Background: in an air-displacement pipette this part sets the accuracy, since the air it displaces draws the liquid.

Requirements, with heights from its top when it stands at the end of the measured stroke:
- Displace 10.2 µL for each 1.6 mm of travel, the same over the whole stroke.
- From there it moves up by as much as 17.6 mm and down by 4.
- A dry plastic seal grips it 37.3 mm below the datum. The seal's bore is 2.8 mm, with a 3.8 mm mouth.
- A 2.5 mm rod pushes on its top with up to 40 N. A sprung sleeve pushes up under a shoulder near the top.
- For service, sleeve, springs and seal are all strung on it with the springs free. They take up 79.6 mm below the shoulder.
- The bore below is 3.9 mm wide at 89 mm and narrows further down.
- It meets damp air and sample vapour.
- 50,000 a year.

10.2 µL over 1.6 mm is an area of 6.38 mm², so the diameter is 2.85 mm. An error of 0.01 mm in it changes the volume by 0.7% at every setting. The shank is therefore ground to size, and polished because the seal runs dry.

The head is 4.5 mm across and 1.5 high, and gives the sleeve its shoulder. It holds about 14 mm³ more than the shank, roughly 2 mm of wire, so it is cold headed before grinding. Stainless 316 resists the vapour.

Service sets the length. The head and the free stack take 1.5 + 79.6 = 81.1 mm, and 85 mm lets the point stand 4 mm out, so nothing drops off. In use the seal never sits lower than 37.3 + 17.6 = 54.9 mm from the top, well within the ground shank.

The last 1.2 mm tapers to 2 mm, so the end enters the 2.8 mm seal without cutting it.

The part in FreeCAD (millimetres):

```python
"""Piston."""

import FreeCAD as App
import Part
from FreeCAD import Vector

PISTON_D = 2.85
PISTON_L = 85
PISTON_HEAD_D = 4.5
PISTON_HEAD_H = 1.5
PISTON_END_D, PISTON_POINT_L = 2, 1.2

shaft = Part.makeCylinder(
    PISTON_D / 2,
    PISTON_L - PISTON_POINT_L - PISTON_HEAD_H,
    Vector(0, 0, PISTON_POINT_L - PISTON_L),
)
point = Part.makeCone(
    PISTON_END_D / 2, PISTON_D / 2, PISTON_POINT_L, Vector(0, 0, -PISTON_L)
)
head = Part.makeCylinder(
    PISTON_HEAD_D / 2, PISTON_HEAD_H, Vector(0, 0, -PISTON_HEAD_H)
)
piston = shaft.multiFuse([point, head]).removeSplitter()

result = piston
Part.show(result)
```
